A battery pack of 115 kg hangs between two keel beams under a helicopter's floor. Your part is the frame round the top of its case: it hangs the pack on the keels and gives the lid's gasket a flat seat.

From the pack's middle, at the height of the keel tops:
- The keels are 40 mm wide, centred at ±520, with M6 threads at ±150 along them.
- The aluminium case below is 470 x 990 outside, with side walls of 2 and end walls of 3. The join must be gas-tight. Modules go in from above.
- Floor beams leave 520 along the keels, and the floor lies 40 above them.
- The lid holds 0.04 bar before its vents open. It uses M4 screws.

A hard landing puts 3.4 kN on each keel. 48 a year.

One flat frame can do both jobs, so I cut it by laser from 6 mm 6061-T6 and weld it on the case. The threads are tapped afterwards, when the welding can no longer shift them.

It measures 510 x 1,080. The ends cover the full width of the keels, and 5 mm stay free to each floor beam. The opening of 466 x 984 equals the case's inside, so the walls stand under the frame and modules pass freely.

The sides are 22 wide, with the M4 threads in their middle and gasket on both sides of them. Eighteen screws, at most 168 apart, share the lid's 1.8 kN: about 100 N each.

Four holes of 6.6 take the keel screws. From the middle of the case's end wall to the keel's middle is 27 mm. There 3.4 kN bends the 6 mm plate with about 30 MPa.

The part in CadQuery (millimetres):

```python
"""Tray rim. Its ends lie on the keels, and the lid's gasket lies on it all round."""

import cadquery as cq

KEEL_Y = 520
KEEL_W = 40
TRAY_W = 470
TRAY_L = 990
TRAY_T = 2
TRAY_END = 3
TRAY_SCREWS = (-150, 150)
RIM, RIM_W, RIM_SCREW = 6, 22, 11  # the rim's thickness and width; its screws stand so far from its opening
LID_T = 2
LID_GAP = 2
LID_PITCH = (160, 168)
LID_SCREW = (5.5, LID_T + LID_GAP, 4, 5, 8.5, 2.4, 2.5)  # DIN 923; its shoulder sets the gasket's squeeze
CLEAR = {3: 3.4, 4: 4.5, 5: 5.5, 6: 6.6, 8: 9, 10: 11, 16: 17}

KEEL_SCREWS = [(x, y) for x in TRAY_SCREWS for y in (-KEEL_Y, KEEL_Y)]
RIM_OPENING = (TRAY_W - 2 * TRAY_T, TRAY_L - 2 * TRAY_END)
LID_W = RIM_OPENING[0] + 2 * RIM_W
LID_SCREWS = [(side * (RIM_OPENING[0] / 2 + RIM_SCREW), LID_PITCH[1] * k) for side in (-1, 1) for k in range(-3, 4)]
LID_SCREWS += [(dx * LID_PITCH[0] / 2, end * LID_PITCH[1] * 3) for end in (-1, 1) for dx in (-1, 1)]

opening = cq.Workplane("XY").rect(*RIM_OPENING).extrude(RIM).edges("|Z").fillet(3)

rim = (
    cq.Workplane("XY")
    .rect(LID_W, 2 * KEEL_Y + KEEL_W)
    .extrude(RIM)
    .edges("|Z")
    .fillet(10)
    .cut(opening)
    .faces(">Z")
    .workplane(origin=(0, 0, RIM))
    .pushPoints(LID_SCREWS)
    .hole(LID_SCREW[2])
    .faces(">Z")
    .workplane(origin=(0, 0, RIM))
    .pushPoints(KEEL_SCREWS)
    .hole(CLEAR[6])
)

result = rim
```
